- Two pins, one a side, are the tilt axle of a small camera in a racing quadcopter, and also fasten it in its plastic cradle.
- Distances along the axle, from the bearing's outer face inward: bearing 0 to 3 mm, bore 3 mm; cradle 3 to about 9.6 mm, reamed to 3 mm; camera side at 9.7 mm, with an M2 thread 4 mm deep.
- The bearing's inner ring is 4.3 mm outside, and its outer ring begins at 4.4 mm. Only the inner ring may be clamped.
- The pin goes in from outside, where a screwdriver can reach it.
- Load: up to 22 N across the pin, from gear force and a fall.
- Yearly need: 400.

The pin has to be axle and screw at once, so it is a shouldered screw, turned from 303 stainless, which cuts cleanly and does not rust in the bearing.

The head is 4.2 mm across, just under the inner ring's 4.3, so it clamps that ring and never rubs the outer one. The shank is 2.99 mm, a close fit in bearing and cradle. It ends at 8.7 mm, 1 mm short of the camera. If it reached the camera, it would bottom there before the head had clamped anything.

After a 1 mm relief for the threading tool, the M2 thread runs to 12.7 mm and enters the camera by 3 of its 4 mm.

With 22 N at the middle of the bearing, 1.5 mm from the cradle, the shank bends with about 13 MPa. A 1 mm slot in the head takes a plain screwdriver.

CAD program (build123d, mm):

```python
"""Pivot pin."""

from build123d import *

PIN_HEAD, PIN_SHANK, PIN_RELIEF, PIN_L, PIN_SLOT = (4.2, 1.5), (2.99, 8.7), (1.5, 1), 12.7, (1, 0.8)


def block(x, y, z):
    """A box between two x, two y and two z."""
    return Solid.make_box(x[1] - x[0], y[1] - y[0], z[1] - z[0], Plane((x[0], y[0], z[0])))


def both(size):
    return -size / 2, size / 2


def turned(points, start=0, arc=360):
    """An outline of (radius, height) points, revolved about z."""
    with BuildPart() as body:
        with BuildSketch(Plane.XZ.rotated((0, 0, start))):
            Polygon(*points, align=None)
        revolve(axis=Axis.Z, revolution_arc=arc)
    return body.part


def pin_profile():
    """(radius, height) of the pivot pin, from under its head to the tip of its M2 thread."""
    (d, length), (relief_d, relief) = PIN_SHANK, PIN_RELIEF
    return [(d / 2, 0), (d / 2, 0.3 - length), (d / 2 - 0.3, -length), (relief_d / 2, -length), (relief_d / 2, -length - relief), (1, -length - relief), (1, 0.3 - PIN_L), (0.7, -PIN_L)]


head_d, head_h = PIN_HEAD
with BuildPart() as pin:
    add(turned([(0, head_h), (head_d / 2, head_h), (head_d / 2, 0), *pin_profile(), (0, -PIN_L)]))
    add(block(both(head_d), both(PIN_SLOT[0]), (head_h - PIN_SLOT[1], head_h)), mode=Mode.SUBTRACT)

result = pin.part
```
